- End piece of a laboratory arm; it carries an electrode and other probes upright over a beaker.
- Datum: tilt axis, x forward, z up.
- The arm ends in a tongue 23 mm wide and 9 mm thick, reaching 5 mm past the axis. With a friction washer on each side it is 24 mm wide. An M3 bolt into a 4 mm insert clamps it with 250 N.
- Tilt: about 20° each way, then a firm stop.
- Electrodes have a 12 mm shaft, 123 mm long, under a cap 16.5 mm across and 31 mm high. A collar 22 mm across stays on the shaft.
- At least three such electrodes at once, plus a thin probe. One at each side must come out sideways with its collar on, after a lift of no more than 20 mm, but never by a sideways knock.
- Load: 1 N of extra probes and a hand's push of 6 N, which it takes at the nose to tilt the head against its clamp.
- Splashes of water-based samples. 8,000 a year.

Loads are small and the shape is not, so this is an ABS moulding, a hollow block with 2 mm walls, open below.

Each electrode hangs by its cap. The seats are 16.7 mm across with a floor at z = −10, over a 12.4 mm passage for the shaft. One is a closed hole at x = 32.5. Two lie at x = 63.5, 18 mm either side, and open outwards. There the seat closes round more than half of the cap and leaves a mouth of about 14 mm, so a 16.5 mm cap can't be knocked out. Lifted about 18 mm, the cap clears the side wall and the shaft passes through the slot. An 8 mm slot in the nose takes a thin probe.

Two ears, 4 mm thick and 24 mm apart, grip the tongue. The block starts 6 mm ahead of the axis, 1 mm clear of the tongue's end, and stops the tilt at 18 to 19°. A rib behind that wall backs it up. Side cores form the ears and their holes.

The model, in CadQuery:

```python
"""Holder head. Each side seat closes round the cap; raised out of it, the electrode leaves sideways with its collar on."""

from math import radians, tan
import cadquery as cq

FINE_DRAFT = 0.5
LINK_W = 23
BOLT_HOLE = 3.2
EAR_R = 5.5
WASHER_T = 0.5
GAP = LINK_W + 2 * WASHER_T
HEAD_REAR, HEAD_L, HEAD_W, HEAD_LOW, HEAD_WALL, HEAD_STEP = 6, 75, 32, -14.5, 2, 4.5
HEAD_CROWN = [(0, 11.8), (33, 13.8), (80, 6.8)]
WING_X, WING_W, NOSE_W = 27, 47, 43
CENTRE_X, SLOT_X, SLOT_Y, SEAT_Z = 32.5, 63.5, 18, -10
SHAFT_HOLE, CAP_HOLE, FRONT_SLOT = 12.4, 16.7, 8  # 12.4: hole for a 12 mm laboratory electrode
INSERT_D = 4


def jaw(point, opens):
    """The room between two cheeks: GAP wide at this point of the side view, with draft toward `opens`."""
    reach, flare = 60, 60 * tan(radians(FINE_DRAFT))
    plane = cq.Plane(origin=(point.x, 0, point.y), xDir=(0, 1, 0), normal=cq.Vector(0, 1, 0).cross(opens))
    return (
        cq.Workplane(plane)
        .polyline([(flare - GAP / 2, -reach), (GAP / 2 - flare, -reach), (GAP / 2 + flare, reach), (-GAP / 2 - flare, reach)])
        .close()
        .extrude(reach, both=True)
    )


HEAD_JAW = (cq.Vector(0, 0, 0), cq.Vector(0, 0, 1))


def insert_hole(width):
    """Opens the right cheek's bolt hole, at -y, for the bolt's insert."""
    return cq.Workplane("XZ").circle(INSERT_D / 2).extrude(width)


def head_block(inset):
    """The holder's crowned body; with an inset, the room under it."""
    crown = cq.Workplane("XY")
    for drop, width in ((HEAD_STEP, 2 * WING_W), (0, HEAD_W - 2 * inset)):
        start, middle, end = [(x, z - drop - inset) for x, z in HEAD_CROWN]
        flanks = (
            cq.Workplane("XY", origin=(0, 0, HEAD_LOW))
            .rect(3 * HEAD_L, width + 0.4)
            .extrude(HEAD_L / 2, taper=FINE_DRAFT)
        )
        crown = crown.union(
            cq.Workplane("XZ")
            .moveTo(*start)
            .threePointArc(middle, end)
            .lineTo(end[0], HEAD_LOW)
            .lineTo(start[0], HEAD_LOW)
            .close()
            .extrude(width, both=True)
            .intersect(flanks)
        )

    half = [(HEAD_REAR, HEAD_W / 2), (WING_X, WING_W / 2), (SLOT_X, WING_W / 2), (SLOT_X, NOSE_W / 2), (HEAD_L, NOSE_W / 2)]
    outline = cq.Wire.makePolygon([cq.Vector(x, y, 0) for x, y in [(x, -y) for x, y in half] + half[::-1]], close=True)
    if inset:
        outline = outline.offset2D(-inset, "intersection")[0]
    plan = cq.Sketch().face(outline)
    if inset:
        plan = plan.push([(SLOT_X, -SLOT_Y), (SLOT_X, SLOT_Y)]).circle(CAP_HOLE / 2 + inset, mode="s").reset()
    plan = (
        plan.push([(SLOT_X, s * (SLOT_Y + SHAFT_HOLE)) for s in (-1, 1)])
        .slot(2 * SHAFT_HOLE, SHAFT_HOLE + 2 * inset, 90, mode="s")
        .reset()
        .push([(HEAD_L + FRONT_SLOT / 2, 0)])
        .slot(2 * FRONT_SLOT, FRONT_SLOT + 2 * inset, 0, mode="s")
        .reset()
        .clean()
    )
    if inset:  # rounds the room's corners
        plan = cq.Sketch().face(plan.wires().val().offset2D(-0.9)[0].offset2D(0.9)[0])
    return (
        cq.Workplane("XY", origin=(0, 0, HEAD_LOW))
        .placeSketch(plan)
        .extrude(HEAD_L / 2, taper=FINE_DRAFT)
        .intersect(crown)
    )


def cone(bottom_r, top_r, height, x, y, z):
    return cq.Workplane(obj=cq.Solid.makeCone(bottom_r, top_r, height, cq.Vector(x, y, z)))


depth = HEAD_CROWN[1][1] + 1 - SEAT_Z
rib = (  # rib behind the tilt stop
    cq.Workplane("XY", origin=(CENTRE_X / 2, 0, HEAD_LOW))
    .rect(CENTRE_X, 1)
    .extrude(depth + SEAT_Z - HEAD_LOW, taper=-FINE_DRAFT)
)
room = (
    head_block(HEAD_WALL)
    .cut(cone(CAP_HOLE / 2 + HEAD_WALL - 0.2, CAP_HOLE / 2 + HEAD_WALL + 0.2, depth + SEAT_Z - HEAD_LOW, CENTRE_X, 0, HEAD_LOW))
    .cut(rib)
)

head = (
    cq.Workplane("XZ")
    .moveTo(HEAD_REAR + 1, EAR_R - 0.5)
    .lineTo(0, EAR_R - 0.5)
    .threePointArc((0.5 - EAR_R, 0), (0, 0.5 - EAR_R))
    .lineTo(HEAD_REAR + 1, 0.5 - EAR_R)
    .close()
    .extrude(HEAD_W / 2, both=True)
    .cut(jaw(*HEAD_JAW))
    .union(head_block(0))
    .cut(room)
)
for x, y in ((CENTRE_X, 0), (SLOT_X, SLOT_Y), (SLOT_X, -SLOT_Y)):  # seats for the electrode's cap
    head = head.cut(cone(CAP_HOLE / 2, CAP_HOLE / 2 + depth * tan(radians(FINE_DRAFT)), depth, x, y, SEAT_Z))
head = (
    head.cut(cone(SHAFT_HOLE / 2, SHAFT_HOLE / 2 + 0.05, SEAT_Z - HEAD_LOW, CENTRE_X, 0, HEAD_LOW))
    .cut(cq.Workplane("XZ").circle(BOLT_HOLE / 2).extrude(HEAD_W / 2, both=True))
    .cut(insert_hole(HEAD_W))
)

result = head
```
